Design the last gear of a small toy gearbox: it turns a 2.5 mm steel shaft, knurled where the gear sits, 3.6 times slower than the 10-tooth pinion that drives it, at about 100 rpm. The pinion is module 0.5, 20°, with a profile shift of +0.35, on an axis 11.5 mm away. Measured along the shaft from the shoulder against which the gear is pressed, the pinion's teeth run from 3.6 to 6.2 mm and a fixed cover begins at 6.5 mm. A wheel of 7.8 mm radius, in one piece with the pinion, turns beside the shaft from 1.6 to 3.6 mm. An overload clutch holds the torque to 0.1 N m. The box is dry indoors and lightly greased; 200,000 gears are needed a year.

The ratio of 3.6 to a 10-tooth pinion gives 36 teeth. A shift of -0.35 matches the pinion's and keeps the 11.5 mm centre distance.

At the 9 mm pitch radius, 0.1 N m is 11 N on a tooth. With a 2.2 mm face and a form factor of about 0.35, the root sees 11/(2.2 × 0.5 × 0.35) = 29 MPa. Nylon with 30% glass carries that with a good margin and grips the shaft firmly, so I mould the gear in it.

The teeth lie from 4.0 to 6.2 mm from the shoulder, within the pinion's length and 0.3 mm short of the cover. A 4 mm hub fills the space down to the shoulder and lengthens the grip on the shaft to 5.8 mm between the bore's chamfers. At 6 mm across it clears the neighbouring wheel by 11.5 - 7.8 - 3 = 0.7 mm. The bore is 2.48 mm for a press fit, chamfered 0.2 mm at both ends to start the shaft. The shaft's knurl bites into the bore and carries the torque even where moulding tolerance takes up the 0.02 mm of interference.

The model, in build123d:

```python
"""Neck gear, the last in the gearbox. z = 0 is the teeth's face on the hub side; the shaft's shoulder is at z = -4, and the cover lies toward +Z."""

import math
from build123d import *

tight = 0.02
shaft_d = 2.5
module, shift, backlash = 0.5, 0.35, 0.06
large_teeth = 36
face_width = 2.2
hub_length = 4
hub_d = 6


def gear_outline(teeth, shifted):
    """An involute gear with a tooth on +X; shifted is 1 on pinions and -1 on their wheels."""
    pitch, pressure = module * teeth / 2, math.radians(20)
    base, root = pitch * math.cos(pressure), pitch + module * (shifted * shift - 1.25)
    tip = pitch + module * (shifted * shift + (0.85 if shifted > 0 else 1))
    involute = lambda r: math.tan(math.acos(base / r)) - math.acos(base / r)
    half = lambda r: (module * (math.pi / 2 + 2 * shifted * shift * math.tan(pressure)) - backlash) / (2 * pitch) + involute(pitch) - involute(max(r, base))
    start = max(root, base - 0.02)
    edges = []
    for k in range(teeth):
        at = lambda r, side, k=k: Vector(r, 0).rotate(Axis.Z, 360 * k / teeth + side * math.degrees(half(r)))
        for side in (-1, 1):
            edges.append(Edge.make_three_point_arc(at(start, side), at((start + tip) / 2, side), at(tip, side)))
            if start > root:
                edges.append(Edge.make_line(at(root, side), at(start, side)))
        edges += [Edge.make_line(at(tip, -1), at(tip, 1)), Edge.make_line(at(root, 1), at(root, -1, k + 1))]
    outline = Face(Wire(edges))
    return outline if outline.normal_at().Z > 0 else -outline


teeth = large_teeth
shifted = -1
width = face_width
bore = shaft_d - tight
hub = hub_length
across_hub = hub_d

with BuildPart() as gear:
    extrude(gear_outline(teeth, shifted), amount=width)
    if hub:
        Cylinder(across_hub / 2, hub, align=(Align.CENTER, Align.CENTER, Align.MAX))
    Hole(bore / 2)
    chamfer(gear.edges().filter_by(GeomType.CIRCLE).filter_by(lambda edge: abs(edge.radius - bore / 2) < 0.01), 0.2)

result = gear.part
```
